This housing adds oil mist to passing compressed air, from 50 to 500 L/min. Datum: pipe axis and vertical centreline; x with the flow, z up.

- G3/8 ports in both ends, 53 mm apart.
- Joint at either end: rails 3 mm high at z ±15, and 30° wedge clamps over lips 38 mm wide.
- Oil bowl below: O-ring collar in a 43 mm bore up to z −13. Four lugs, 16 mm wide on 49.2 mm, turn 45° to rest at z −23.5, with 1,450 N downward. A latch 16.2 mm wide then rises into the housing's front notch and keeps them from turning back.
- Rubber flap, 9.8 mm across, upright at x −6, centre z −1.5, foot clamped from below by a plate on two M3 screws, at (2.5, −7.6) and (−10.2, 8.2).
- Drip dome: M14 × 1 at (−4.5, 4), seat z 19. Oil drops from its centre and must meet the lowest air pressure.
- Oil supply from below at (−3, 9.7), past a 3 mm check ball that can rise to the ceiling there and must not shut the riser.
- Fill plug: M10 × 1 at (5.5, −14), seat z 13.5.
- Bowl-charging valve: 6 mm press fit at (−13, −4).
- 1.0 MPa, proof 1.5; 100,000 a year.

So many ports and seats in one pressure-tight block suit an aluminium A380 die casting. It is milled from four sides, its fine holes are drilled in a jig, and it is painted. Machining opens pores, so it is vacuum-impregnated after machining and before painting. Cored pockets between the bores keep the walls even.

The main bore is 10 mm, nearly shut by the flap. Beside it runs a small venturi from port to port, with a 1.5 mm throat that widens to 2.5 mm. It bypasses the flap and so gets the flap's whole pressure drop, even at low flow. The 2 mm drip hole enters just behind the throat, where pressure is low.

Oil climbs a 2.5 mm riser, which narrows to 1.5 mm, to the dome's socket. The bowl's lugs bear on a ledge 3.5 mm thick: 1,450 / (4 × 16 × 1.6) = 14 MPa. A 30° cone leads the bowl's O-ring into its bore.

CAD program (CadQuery, mm):

```python
"""Lubricator body."""

from math import radians, tan
import cadquery as cq

STOCK = 0.4  # left on castings for machining
DRAFT = 2  # die castings
BODY, FRONT_W, PAD_W, CORNER_R = 53, 45, 38, 4
SKIRT_Z, WAIST_Z, RIDGE_W, BLOCK_W = -27, 9.5, 26, 27
LIP_T, WEDGE = 2, 30  # wedge lips under the clamps
RAIL_Z, RAIL_H, RAIL_OUT = 15, 3, 1.6
PORT_D = 16.66
PORT_L = 12.5
PORT_DRILL = 15
PORT_DEPTH = 14.7
LEDGE_D, LEDGE_Z, RACE_D, RACE_H, NOTCH_W = 46, -23.5, 50, 2, 16.8  # bayonet
SEAL_D, CEILING_Z = 43, -13  # bowl seat
LEAD, LEAD_W, SEAL_LEAD = 30, 0.35, 1.45  # cones that lead O-rings in: angle, usual width, width at the bowl seat
GLAND_H, GLAND_GAP = 2, 1.2  # recess for an O-ring of 1.5 cord
TOP_Z, BLOCK_Y, BLOCK_Z = 13, 22, 9
DOME_X = -4.5
DOME_Y = 4
DOME_BOSS = 22
DOME_Z = 20.5
FILL_X = 5.5
FILL_Y = -14
FILL_BOSS = 15.8
FILL_Z = 13.5
DOME_M = 14
FILL_M = 10
FINE_P = 1
SOCKET_L = 9
SOCKET_Z = 10
DOME_FLANGE = 19
DOME_SEAT = 19
SOCKETS = [(DOME_X, DOME_Y, DOME_Z, DOME_BOSS, DOME_M, DOME_SEAT), (FILL_X, FILL_Y, FILL_Z, FILL_BOSS, FILL_M, FILL_Z)]
DRIP_D = 8.4
DRIP_Z = 7.8
VENTURI_Y, VENTURI_Z, VENTURI_D, VENTURI_THROAT, VENTURI_X = 2.5, 5.5, 2.5, 1.5, DOME_X - 1.5
BORE_D = 10
BORE_Z = -1.5
TROUGH_X = -4
TROUGH = (7.6, 10.7)
BORE_CORES = {1: 11, -1: 3}  # how far the die's pins reach beyond the outlet and the inlet
RISER_Y = 9.7
RISER_D = 2.5
RISER_L = 18
RISER_MOUTH = 1.5
DRIP_HOLE = 2
UNDER_SCREWS = [(2.5, -7.6), (-10.2, 8.2)]
CHARGE_X = -13
CHARGE_Y = -4
CHARGE_Z = -9.4
CHARGE_D = 6
FEED_Y, FEED_D = -2.8, 1.5  # from the inlet to the charging valve, beside its ball


def slope(height, degrees=DRAFT):
    return height * tan(radians(degrees))


def outline(points):
    """A sketch through corners (u, v), or (u, v, radius) where they are rounded."""
    sketch = cq.Sketch().polygon([p[:2] for p in [*points, points[0]]])
    for u, v, radius in (p for p in points if len(p) == 3):
        sketch = sketch.vertices(cq.NearestToPointSelector((u, v, 0))).fillet(radius).reset()
    return sketch


def rounded_rect(width, height, radius):
    return cq.Sketch().rect(width, height).vertices().fillet(radius).reset()


def mirrored(half):
    """The corners of a shape that is symmetric about its v axis."""
    return [*half, *[(-u, *rest) for u, *rest in reversed(half) if u]]


def turned(*profile, at=(0, 0, 0), along=(0, 0, 1)):
    """Revolves corners (radius, height) about an axis along X or Z."""
    radial = cq.Vector(along[2], 0, along[0])
    plane = cq.Plane(at, radial, radial.cross(cq.Vector(*along)))
    return cq.Workplane(plane).placeSketch(outline(profile)).revolve(360, (0, 0, 0), (0, 1, 0))


def hole(at, along, *steps, draft=0):
    """A stepped hole: (diameter, depth) for each step. Cored holes narrow by their draft."""
    profile, start = [(0, 0)], 0
    for d, depth in steps:
        profile += [(d / 2, start), (d / 2 - slope(depth - start, draft), depth)]
        start = depth
    return turned(*profile, (0, start), at=at, along=along)


def cored(at, along, d, depth, draft=DRAFT):
    """A blind pocket with draft and a rounded floor."""
    return turned((0, 0), (d / 2, 0), (d / 2 - slope(depth, draft), depth, 0.8), (0, depth), at=at, along=along)


def lead_in(at, along, d, width=LEAD_W):
    """The cone at the mouth of a bore that an O-ring enters."""
    return turned((d / 2, 0), (d / 2 + width, 0), (d / 2, slope(width, 90 - LEAD)), at=at, along=along)


UP, DOWN = (0, 0, 1), (0, 0, -1)
SIDES = (1, -1)
CORNERS = [(i, j) for i in SIDES for j in SIDES]


def body_plan(length):
    half = [(FRONT_W / 2 - 0.3, -BODY / 2, CORNER_R), (FRONT_W / 2, -PAD_W / 2, 0.8), (length / 2, -PAD_W / 2)]
    return outline(mirrored(half + [(u, -v, *r) for u, v, *r in reversed(half)]))


def lip_back(y):
    """Thickness of a wedge lip at y from the axis."""
    return LIP_T + slope(PAD_W / 2 - y, WEDGE)


def add_lips(body, top):
    for i, j in CORNERS:
        lip = [(-STOCK, RIDGE_W / 2), (lip_back(RIDGE_W / 2), RIDGE_W / 2), (LIP_T, PAD_W / 2), (-STOCK, PAD_W / 2)]
        plan = outline([(i * (BODY / 2 - x), j * y) for x, y in lip])
        body = body.union(
            cq.Workplane("XY", origin=(0, 0, -WAIST_Z - 1)).placeSketch(plan).extrude(top + WAIST_Z + 1)
        )
    return body


def core_module(body):
    """Bowl seat, bayonet notches, port cores, grooves for the joint's lower rails, and flow arrow. The upper rails pass over the top."""
    race_z, r = LEDGE_Z + RACE_H, SEAL_D / 2
    body = body.cut(turned((0, SKIRT_Z), (LEDGE_D / 2 - 0.3, SKIRT_Z), (LEDGE_D / 2 - 0.5, race_z), (r - 0.25, race_z + 2),
                           (r - 0.45, CEILING_Z), (0, CEILING_Z)))
    for size in ((NOTCH_W, RACE_D), (RACE_D, NOTCH_W)):
        body = body.cut(
            cq.Workplane("XY", origin=(0, 0, SKIRT_Z))
            .placeSketch(rounded_rect(*size, 0.8))
            .extrude(race_z - SKIRT_Z, taper=1.5)
        )
    for i, j in CORNERS:
        body = body.cut(cored((i * 18, j * 22, SKIRT_Z), UP, 4.4, 13))
    for i in SIDES:
        body = body.cut(hole((i * (BODY / 2 + STOCK), 0, 0), (-i, 0, 0), (PORT_DRILL, PORT_DEPTH), draft=DRAFT))
    body = body.cut(
        cq.Workplane("XZ").rarray(BODY, 2 * RAIL_Z, 2, 2).box(2 * RAIL_OUT + 0.6, RAIL_H + 0.4, BODY)
    )
    arrow = mirrored([(0, 9), (3.5, 2), (1.25, 2), (1.25, -9)])  # on the back
    return body.cut(
        cq.Workplane(cq.Plane((0, BODY / 2, -RAIL_Z), UP, (0, 1, 0)))
        .placeSketch(outline(arrow))
        .extrude(0.5, both=True)
    )


def machine_module(body):
    """Bowl seat, bayonet race, port faces and G3/8 ports."""
    body = body.cut(hole((0, 0, SKIRT_Z), UP, (LEDGE_D, LEDGE_Z - SKIRT_Z)))
    body = body.cut(hole((0, 0, LEDGE_Z), UP, (RACE_D, RACE_H)))
    body = body.intersect(cq.Workplane("XY").box(BODY, 2 * BODY, 2 * BODY))
    for i in SIDES:
        body = body.cut(hole((i * BODY / 2, 0, 0), (-i, 0, 0), (PORT_D, PORT_L), (PORT_DRILL, PORT_DEPTH)))
    body = body.cut(
        turned((SEAL_D / 2 - 1, SKIRT_Z), (SEAL_D / 2, SKIRT_Z), (SEAL_D / 2, CEILING_Z), (SEAL_D / 2 - 1, CEILING_Z))
    )
    return body.cut(lead_in((0, 0, LEDGE_Z + RACE_H), UP, SEAL_D, SEAL_LEAD))


def trough(top):
    """The room under the bore that the flap stands in, from the ceiling up"""
    return (
        cq.Workplane("XY", origin=(TROUGH_X, 0, CEILING_Z))
        .placeSketch(rounded_rect(*TROUGH, 1))
        .extrude(top - CEILING_Z, taper=1.5)
    )


def lubricator_casting():
    body = (
        cq.Workplane("XY", origin=(0, 0, SKIRT_Z))
        .placeSketch(body_plan(BODY + 2 * STOCK))
        .extrude(TOP_Z - SKIRT_Z)
    )
    step = [(RIDGE_W / 2, TOP_Z), (RIDGE_W / 2, -WAIST_Z + 0.1), (BODY / 2, -WAIST_Z - 0.2), (BODY / 2, TOP_Z)]
    for j in SIDES:
        body = body.cut(cq.Workplane("YZ").polyline([(j * y, z) for y, z in step]).close().extrude(BODY, both=True))
    body = add_lips(body, TOP_Z)
    for j in SIDES:  # the lips' upper corners
        corner = [(j * PAD_W / 2, WAIST_Z), (j * PAD_W / 2, TOP_Z), (j * (RIDGE_W / 2 + 0.5), TOP_Z)]
        body = body.cut(cq.Workplane("YZ").polyline(corner).close().extrude(BODY, both=True))
    for j in SIDES:  # blocks between the clamps
        body = body.union(
            cq.Workplane(cq.Plane((0, j * RIDGE_W / 2, -1), (1, 0, 0), (0, j, 0)))
            .rect(BLOCK_W + 0.4, 2 * BLOCK_Z + 2)
            .extrude(BLOCK_Y - RIDGE_W / 2, taper=1.5)
        )
    body = (
        body.edges()
        .filter(lambda e: abs(abs(e.Center().y) - BLOCK_Y) < 0.01 and abs(e.Center().z) < 2)
        .fillet(2.5)
    )
    for x, y, top, d, *_ in SOCKETS:
        body = body.union(
            turned((0, 0), (d / 2, 0), (d / 2, TOP_Z), (d / 2 - slope(top - TOP_Z), top + STOCK), (0, top + STOCK), at=(x, y, 0))
        )
    body = core_module(body)
    for i, length in BORE_CORES.items():
        body = body.cut(
            hole((i * (BODY / 2 - PORT_DEPTH + STOCK), 0, BORE_Z), (-i, 0, 0), (BORE_D - 0.4, length), draft=1.5)
        )
    body = body.cut(cored((DOME_X, DOME_Y, DOME_Z + STOCK), DOWN, DOME_M - 1.6, DOME_Z - SOCKET_Z))
    body = body.cut(cored((DOME_X, DOME_Y, SOCKET_Z + STOCK), DOWN, DRIP_D - 0.8, SOCKET_Z - DRIP_Z))
    body = body.cut(hole((FILL_X, FILL_Y, FILL_Z + STOCK), DOWN, (FILL_M - 1.5, FILL_Z + STOCK), draft=DRAFT))
    body = body.cut(hole((FILL_X, FILL_Y, CEILING_Z), UP, (FILL_M - 1.5, -CEILING_Z), draft=DRAFT))
    body = body.cut(trough(BORE_Z))
    # pockets that keep the walls even
    body = body.cut(
        cq.Workplane(cq.Plane((-5.4, -12.4, CEILING_Z + 19.7), (1, 0, 0), DOWN))
        .placeSketch(rounded_rect(8.8, 9.6, 2.3))
        .extrude(19.7, taper=-DRAFT)
    )
    body = body.cut(cored((5.3, 12.2, CEILING_Z), UP, 11, 19.7))
    body = body.cut(cored((TROUGH_X, 0, BORE_Z), UP, 7, 3.6))
    body = body.cut(cored((6.8, -3.3, TOP_Z), DOWN, 4.5, 5))
    body = body.cut(cored((4.2, -1, CEILING_Z), UP, 4.5, 4.5))
    return body.cut(
        cq.Workplane(cq.Plane((-7, BLOCK_Y, -1), (1, 0, 0), (0, -1, 0)))
        .placeSketch(rounded_rect(8.5, 15, 2))
        .extrude(9.3, taper=3)
    )


part = machine_module(lubricator_casting())
part = part.cut(hole((-BODY / 2, 0, BORE_Z), (1, 0, 0), (BORE_D, BODY)))
part = part.cut(
    hole((BODY / 2, VENTURI_Y, VENTURI_Z), (-1, 0, 0), (VENTURI_D, BODY / 2 - VENTURI_X), (VENTURI_THROAT, BODY))
)
part = part.cut(hole((DOME_X, DOME_Y, DOME_Z), DOWN, (DOME_FLANGE + 0.4, DOME_Z - DOME_SEAT)))
for x, y, z, d, m, seat in SOCKETS:
    part = part.cut(hole((x, y, z), UP, (d + 1, 1)))
    part = part.cut(
        hole((x, y, z), DOWN, (m + 2 * GLAND_GAP, z - seat + GLAND_H), (m, SOCKET_L), (m - FINE_P, DOME_Z - SOCKET_Z))
    )
    part = part.cut(lead_in((x, y, seat), DOWN, m + 2 * GLAND_GAP))
part = part.cut(hole((DOME_X, DOME_Y, SOCKET_Z), DOWN, (DRIP_D, SOCKET_Z - DRIP_Z)))
part = part.cut(hole((DOME_X, VENTURI_Y, DRIP_Z), DOWN, (DRIP_HOLE, DRIP_Z - VENTURI_Z)))
part = part.cut(hole((DOME_X, RISER_Y, CEILING_Z), UP, (RISER_D, RISER_L), (RISER_MOUTH, SOCKET_Z - CEILING_Z)))
part = part.cut(
    hole((CHARGE_X, CHARGE_Y, CEILING_Z), UP, (CHARGE_D, CHARGE_Z - CEILING_Z - 0.5), (CHARGE_D - 0.2, CHARGE_Z - CEILING_Z))
)
part = part.cut(hole((CHARGE_X, FEED_Y, CHARGE_Z), UP, (FEED_D, 4)))
for x, y in UNDER_SCREWS:
    part = part.cut(hole((x, y, CEILING_Z), UP, (3, 7.5), (2.5, 8.5)))

result = part
```
